A toothed belt links two pulleys of a slide drive at fixed centres. It is looped on slack and then tightened by a roller, which this bracket holds from the vehicle's top plate.

Datum: the plate's underside; x across the belt, y along it.
- The pulleys' axes lie at y ±170. The back of the belt's lower run is 52.3 mm below the plate, and the belt covers x 173.5 to 188.5.
- The roller presses that run upward at y 110. It must start clear of the belt and lift it by up to 8 mm.
- Roller: 16 mm in diameter and 11 wide, on an M6 stud 16 mm long, the first 8 mm of it plain. A 1.6 mm washer lies behind the roller; the nut is 5.2 mm high.
- The plate has holes for M5 at x 197, y 102 and 118.
- A bearing block begins at y 143, a wall at x 259.
- Belt pull: up to 424 N, and twice that for a moment.
- 300 vehicles a year, one bracket each.

The bracket is an angle, milled from 6061-T6 and anodised: a head 14 mm thick for two M5 threads, and a leg 7 mm thick that hangs beside the belt, 1.5 mm from its edge.

An upright slot lets the roller's axis move 10 mm, from 2 mm below first contact to 8 mm above it. Fully lifted, the roller takes up 8²/2 × (1/60 + 1/280) = 0.65 mm of belt. It is then pushed down with about 424 × (8/60 + 8/280) = 69 N, and for a moment with 137 N. This pull is parallel to the leg but about 11 mm to the side of its middle, so it bends the leg with 137 × 11 = 1500 N mm. Across the slot the section modulus is (30 - 6.6) × 7²/6 = 191 mm³, which gives 8 MPa. 6061-T6 yields at some 240 MPa, so a slim leg is enough.

Its thickness follows from the stud. Washer and leg must together exceed the 8 mm plain part, or the nut would jam on it before it clamps: 1.6 + 7 = 8.6 mm. The nut then still has its full height on the thread.

The head is 20 mm deep, so the M5 holes, drilled 13.5 mm, stay blind. A 6.5 mm radius joins head and leg.

The model, in CadQuery:

```python
"""Jockey bracket."""

import math
import cadquery as cq

ROOF_T = 12
PINION_Z = -32
LINK_TEETH = 24
JOCKEY_X, JOCKEY_Y, JOCKEY_T = 190, 110, 7  # the link belt's tensioner
BELT_PITCH = 5
BELT_BACK = 1.168
PITCH = {3: 0.5, 4: 0.7, 5: 0.8, 6: 1, 8: 1.25}
CLEAR = {3: 3.4, 4: 4.5, 5: 5.5, 6: 6.6, 8: 9}
CAM_FOLLOWERS = {16: (11, 6, 16, 8), 12: (8, 4, 11, 5), 10: (7, 3, 9, 4)}  # CF 6, CF 4 and CF 3: width, stud d and length, and the plain part of it

JOCKEY_Z = PINION_Z - LINK_TEETH * BELT_PITCH / (2 * math.pi) - BELT_BACK - 8


def make_jockey_bracket():
    x, foot = JOCKEY_X, JOCKEY_Z - 12
    bracket = (
        cq.Workplane("XZ", origin=(0, JOCKEY_Y + 15, 0))
        .polyline([(x, 0), (x + 14, 0), (x + 14, -20), (x + JOCKEY_T, -20), (x + JOCKEY_T, foot), (x, foot)])
        .close()
        .extrude(30)
        .edges(cq.selectors.NearestToPointSelector((x + JOCKEY_T, JOCKEY_Y, -20)))
        .fillet(6.5)
    )

    # Slot in which the cam follower's stud is shifted to tension the belt
    play, width = 5, CLEAR[CAM_FOLLOWERS[16][1]]
    stud_slot = (
        cq.Workplane("YZ", origin=(x, JOCKEY_Y, JOCKEY_Z + 3))
        .slot2D(2 * play + width, width, 90)
        .extrude(JOCKEY_T)
    )
    bracket = bracket.cut(stud_slot)

    # Threads at the major diameter; a blind one runs 2 pitches past the screw, and its drill some spare pitches more.
    size, length, sink, spare = 5, 16, 5.5, 3
    thread = length + 2 * PITCH[size] - (ROOF_T - sink)
    drill = round(size - PITCH[size] + 0.01, 1)
    points = [(0, -8), (0, 8)]
    return (
        bracket.copyWorkplane(cq.Workplane("XY", origin=(x + 7, JOCKEY_Y, 0)))
        .pushPoints(points)
        .hole(size, thread)
        .pushPoints(points)
        .hole(drill, thread + spare * PITCH[size])
    )


result = make_jockey_bracket()
```
